After assembly, a servo motor's rotor is balanced by adding small weights near its rear end. This part holds them and turns with the shaft.

- Seat: a step on a C45 steel shaft, 48.08 mm in diameter and 8 mm long, directly behind the rotor's core. An 8 mm wide groove runs along it.
- Core: an octagon 87.5 mm across flats, with magnets outside it up to 98.5 mm in diameter with their band.
- Around it: a fixed insulating frame with a 101 mm bore.
- Speed 1500 rpm, both ways, with frequent reversals. The part must not creep on the shaft at any temperature from 0 to 115 °C.
- Weights must be possible at close angles all the way round.
- One a motor at this place, 3,000 a year.

Creep is the risk, so the ring is made of the shaft's own steel, C45. Both grow alike, and the grip stays the same at 115 °C as when cold. An aluminium ring would lose about 48 × 11e-6 × 95 = 0.05 mm of its fit.

The bore is 48 mm, 0.08 mm tight on the seat. Heated to 250 °C it grows by about 0.13 mm and slides on freely. The groove in the shaft interrupts the seat over only 8 mm of its 151 mm circumference.

The ring is turned from tube, 88 mm outside and 6 mm thick, so it fits the 8 mm seat and stays well inside the frame. Twelve holes of 6 mm on a 72 mm circle take weights every 30°. A steel plug that fills one weighs 1.3 g and corrects about 48 g mm. Between holes and bore 9 mm of steel remains, so the fit is hardly disturbed. Edges have 0.5 mm chamfers.

The model, in CadQuery:

```python
"""Balance ring. Of the shaft's steel, so it stays tight when the rotor is hot. Weights are set in its holes when the rotor is balanced."""

import cadquery as cq

RING_D = 88
RING_T = 6
RING_HOLES = 12
RING_HOLE_D = 6
RING_CIRCLE = 72
RING_EDGE = 0.5
REAR_RING_BORE = 48


def make_ring(bore, outside, height):
    return cq.Workplane("XY").circle(outside / 2).circle(bore / 2).extrude(height)


bore = REAR_RING_BORE

result = (
    make_ring(bore, RING_D, RING_T)
    .edges("%CIRCLE")
    .chamfer(RING_EDGE)
    .cut(
        cq.Workplane("XY")
        .polarArray(RING_CIRCLE / 2, 0, 360, RING_HOLES)
        .circle(RING_HOLE_D / 2)
        .extrude(RING_T)
    )
)
```
